It joins the left leg of a shuffling toy to the drive and slides it fore and aft. Datum: x left, y rearward, z above the floor, in mm.

- Rods, 4 thick, along y at x = 15.7: z 111.2, free for 27.6 about y = −8; z 78.3, free for 27.6 about y = 3.5. Shelves 7.5 apart flank each, out to x = 17.7. Rod pitch varies.
- Crank pin, 4.6 thick, circles y −3, z 93 at radius 5.
- An arm rod moves outside x = 20.9, above z = 84.
- Pelvis opening: centre x 23.2, z 59.8, 8.8 wide, leaning 42° outward going down, y ±10.6. Any gap left there must stay under 5.
- The leg, centred on x = 25.2, grips at z = 46 in a notch 10.05 (y) by 8.2 (x); a 5 mm boss crosses it at y 0, z 28.5.
- 10 N fore and aft at the floor; sideways knocks.
- 200,000 a year.

The part slides on steel and on a plastic pin, so it is acetal, moulded with slides for the rod bores.

A 2.6 mm plate at x = 18 lies between shelves and arm rod. An upright slot 4.8 mm wide takes the pin's fore-and-aft motion and lets it rise and fall.

Each rod gets two eyes, 16.6 mm overall, which leaves 0.5 mm at each end of a 10 mm stroke. Only the foremost upper and the hindmost lower eye are round, for the longest base. The other two are slots 0.5 mm taller, so a pitch error can't clamp the rods.

Below, a tongue 10 mm wide bends out to the leg. Two 3 mm flanges make it a channel 8 mm deep, some twenty times stiffer sideways than the bare web. Fore and aft, 10 N at the floor gives about 7 MPa at z = 66, where the flanges taper off.

At the stroke's end the pelvis opening would gape 10.6 mm. Thin wings, 25 mm from tip to tip, reduce that to 3.1 mm. A 5.2 mm hole lets the leg's boss pin the tongue.

The model, in FreeCAD:

```python
"""Left carrier."""

import math
import FreeCAD as App
import Part
from FreeCAD import Vector

FRONT, REAR = -1, 1  # the two ways along y
LEAST_DRAFT = 0.6
FIT = 0.1
BOSS_D = 5
LEG_X = 25.2
ANKLE_Z = 28.5
TONGUE_W, TONGUE_DEPTH, TONGUE_BEND_Z = 10, 8, (56, 59.5)
SHUTTER_L, SHUTTER_W, SHUTTER_T, SHUTTER_RISE = 25, 5.5, 1.2, 1
TONGUE_FLANGE_T, TONGUE_FLANGE_Z, TONGUE_SLANT, KNEE_RIB_Z = 3, (32, 79), 7.5, 46
CRANK_AT = (-3, 93)
THROW = 5
CRANK_PIN_D = 4.6
CARRIER_X, CARRIER_T = 18, 2.6
CARRIER = [(-16.3, 105.5), (-16.3, 114.6), (0.3, 114.6), (0.3, 105.5), (4, 102), (4, 88.6), (11.8, 83), (11.8, 74), (TONGUE_W / 2, 66), (TONGUE_W / 2, 24), (-TONGUE_W / 2, 24), (-TONGUE_W / 2, 83.3),
           (-10, 86.5), (-10, 99)]
GUIDES = [(-8, 111.2, FRONT), (3.5, 78.3, REAR)]  # the middle of each guide, and the end at which its eye is round
GUIDE_X = 15.7
GUIDE_L = 16.6
GUIDE_EYE = (5, 6.8)
EYE_SLOT = 0.5
ROD_D = 4


def tan(degrees):
    return math.tan(math.radians(degrees))


def polar(length, degrees, start=(0, 0)):
    return start[0] + length * math.cos(math.radians(degrees)), start[1] + length * math.sin(math.radians(degrees))


def bearing(a, b):
    return math.degrees(math.atan2(b[1] - a[1], b[0] - a[0]))


def point(axis, u, v, h):
    """h lies along the axis; u and v are the other two coordinates in their usual order."""
    return Vector(*{"X": (h, u, v), "Y": (u, h, v), "Z": (u, v, h)}[axis])


def bar(u, v, length, width, slant=0):
    return [polar(b * width / 2, slant + 90, polar(a * length / 2, slant, (u, v))) for a, b in ((-1, -1), (1, -1), (1, 1), (-1, 1))]


def grown(outline, by):
    """The outline moved outward all round."""
    ring = list(zip(outline[-1:] + outline[:-1], outline, outline[1:] + outline[:1]))
    way, out = math.copysign(90, sum(a[0] * b[1] - a[1] * b[0] for a, b, _ in ring)), []
    for a, b, c in ring:
        first = bearing(a, b)
        half = ((bearing(b, c) - first + 180) % 360 - 180) / 2
        out.append(polar(by / math.cos(math.radians(half)), first + half - way, b))
    return out


def prism(axis, outline, h0, h1, draft):
    """The outline at h0, drawn in by the draft toward h1; a negative draft widens it."""
    near = [point(axis, u, v, h0) for u, v in outline]
    far = [point(axis, u, v, h1) for u, v in grown(outline, -abs(h1 - h0) * tan(draft))]
    rings = [near, far] + [[near[k - 1], near[k], far[k], far[k - 1]] for k in range(len(near))]
    faces = [Part.Face(Part.makePolygon(ring + ring[:1])) for ring in rings]
    return Part.Solid(Part.Shell(faces))


def post(axis, u, v, h0, h1, d):
    """A pin of diameter d from h0 to h1."""
    return Part.makeCylinder(d / 2, abs(h1 - h0), point(axis, u, v, h0), point(axis, 0, 0, h1 - h0))


def upright_slot(axis, u, v, h0, h1, rise, d):
    """A slot of width d from h0 to h1; the centres of its round ends lie the rise apart along v."""
    r, low, high = d / 2, v - rise / 2, v + rise / 2
    right_low, right_high = point(axis, u + r, low, h0), point(axis, u + r, high, h0)
    left_low, left_high = point(axis, u - r, low, h0), point(axis, u - r, high, h0)
    outline = Part.Wire([
        Part.LineSegment(right_low, right_high).toShape(),
        Part.Arc(right_high, point(axis, u, high + r, h0), left_high).toShape(),
        Part.LineSegment(left_high, left_low).toShape(),
        Part.Arc(left_low, point(axis, u, low - r, h0), right_low).toShape(),
    ])
    return Part.Face(outline).extrude(point(axis, 0, 0, h1 - h0))


def tongue_line(depth=0):
    """The inner face of the left carrier, from its guides down into the leg, or a line so far outside it."""
    top, upper, lower, end = (CARRIER_X, 120), (CARRIER_X, TONGUE_BEND_Z[1]), (LEG_X - TONGUE_DEPTH / 2, TONGUE_BEND_Z[0]), (LEG_X - TONGUE_DEPTH / 2, 20)
    rise = depth * tan((bearing(upper, lower) + 90) / 2)
    return [(x + depth, z + rise) for x, z in (top, upper, lower, end)]


def guide_bores(way):
    """The bores of the two front or rear eyes. Only the foremost and the hindmost eye are round and carry the weight, so no error of pitch can clamp the rods; the other two are upright slots."""
    d, bores = ROD_D + 1.5 * FIT, []
    for y, z, round_end in GUIDES:
        ends = y + way * (GUIDE_L / 2 - GUIDE_EYE[0]), y + way * GUIDE_L / 2
        bores.append(post("Y", GUIDE_X, z, *ends, d) if way == round_end else upright_slot("Y", GUIDE_X, z, *ends, EYE_SLOT, d))
    return bores


def shutter_section():
    _, upper, lower, _ = tongue_line(TONGUE_DEPTH / 2)
    up = bearing(lower, upper)
    return bar(*polar((TONGUE_DEPTH - SHUTTER_W) / 2 - FIT, up - 90, polar(SHUTTER_RISE, up, lower)), SHUTTER_T, SHUTTER_W, up)


def shutter(way):
    """A wing on the tongue, just outside the pelvis. It covers the hip slot, so that the gap which the stroke opens never admits a 5 mm rod."""
    return prism("Y", shutter_section(), way * (TONGUE_W / 2 - 0.5), way * SHUTTER_L / 2, draft=LEAST_DRAFT)


def make_carrier_left():
    """The crank pin runs in the slot. Two flanges make a channel of the tongue where it bends out to the leg."""
    inner, web, (_, upper, lower, _) = tongue_line(), tongue_line(CARRIER_T), tongue_line(TONGUE_DEPTH)
    flange = [(web[0][0], TONGUE_FLANGE_Z[1]), polar(TONGUE_SLANT, bearing(lower, upper), lower), lower, (lower[0], KNEE_RIB_Z - 2), (web[3][0], TONGUE_FLANGE_Z[0]), web[2], web[1]]
    channel = prism("X", bar(0, KNEE_RIB_Z, TONGUE_W - 2 * TONGUE_FLANGE_T, 80), CARRIER_X, LEG_X + TONGUE_DEPTH, draft=-LEAST_DRAFT)
    tongue, plate = (prism("X", outline, CARRIER_X, LEG_X + TONGUE_DEPTH, draft=LEAST_DRAFT) for outline in (bar(0, KNEE_RIB_Z, TONGUE_W, 78), CARRIER))
    carrier = plate.common(prism("Y", inner + web[::-1], -20, 20, draft=0))
    flanges = tongue.common(prism("Y", flange, -20, 20, draft=0)).cut(channel).Solids
    eyes = [prism("X", bar(y + way * (GUIDE_L - GUIDE_EYE[0]) / 2, z, *GUIDE_EYE), CARRIER_X, GUIDE_X - GUIDE_EYE[1] / 2, draft=LEAST_DRAFT) for y, z, _ in GUIDES for way in (FRONT, REAR)]
    carrier = carrier.multiFuse([*flanges, *eyes, shutter(FRONT), shutter(REAR)]).removeSplitter()
    crank_slot = upright_slot("X", *CRANK_AT, CARRIER_X, CARRIER_X + LEG_X, 2 * THROW + 1, CRANK_PIN_D + 2 * FIT)
    ankle_hole = post("X", 0, ANKLE_Z, CARRIER_X, CARRIER_X + LEG_X, BOSS_D + 2 * FIT)
    for hole in [crank_slot, ankle_hole, *guide_bores(FRONT), *guide_bores(REAR)]:
        carrier = carrier.cut(hole)
    return carrier.removeSplitter()


result = make_carrier_left()
Part.show(result)
```
